Design the disc that lets two calipers hold a hand-guided arm still about its vertical axis. It lies on the flat top of a fixed hub, 200 mm across, which has six M8 threads on a 182 mm circle and a 150 mm seal seat in the middle. The calipers travel round it with the arm and are made for a disc 6 mm thick. Their pads are rectangles, 40 and 80 mm long, whose straight edges lie between 127 and 143 mm from the axis, and their throats end straight too, 148 mm from it. Together they hold 620 N m. A turning flange passes 13 mm above the hub's face. The air is dusty and sometimes damp, and 150 discs are needed a year.

Thickness is settled by the calipers at 6 mm. An outside diameter of 290 mm passes the middle of the pads' outer edges by 2 mm and stays 3 mm clear of the throats. The longer pad's outer corners lie at a radius of √(143² + 40²) = 148.5 mm and overhang the rim by 3.5 mm. That idles about 4% of its face but costs no braking force, as the springs press just as hard on the rest; a disc that covered the corners would strike the throats. The bore of 152 mm keeps the disc off the seal seat.

Six 9 mm holes take M8 screws. The braking torque puts 620 / 0.091 = 6.8 kN on their circle, or 1.1 kN a screw, which the clamped face passes on by friction. Low button heads, 4.4 mm high, end 10.4 mm above the hub and clear the flange.

A flat ring needs no more than laser cutting from S355 plate, and all its holes are wider than the plate is thick. The brake mostly holds a standing arm, so the rolled surface will do as a track. Zinc plating keeps rust off the faces that the pads don't touch.

The part in FreeCAD (millimetres):

```python
"""Slew brake disc."""

import FreeCAD as App
import Part
from FreeCAD import Vector
from math import cos, radians, sin

CLEAR = {5: 5.5, 6: 6.6, 8: 9, 10: 11, 12: 13.5, 16: 17.5, 20: 22}
DISC_T, SLEW_DISC, SLEW_DISC_SCREWS = 6, (290, 152), (182, 6)


def circle_of(across, count, first=0):
    return [(across / 2 * cos(radians(first + 360 * k / count)), across / 2 * sin(radians(first + 360 * k / count))) for k in range(count)]


def holes(d, *centres):
    return [Part.makeCylinder(d / 2, wide, Vector(x, y, 0)) for x, y in centres or [(0, 0)]]


bore = SLEW_DISC[1]
od = SLEW_DISC[0]
wide = DISC_T
screw = CLEAR[8]
screws = circle_of(*SLEW_DISC_SCREWS)

disc = Part.makeCylinder(od / 2, wide)
result = disc.cut(holes(bore) + holes(screw, *screws))
Part.show(result)
```
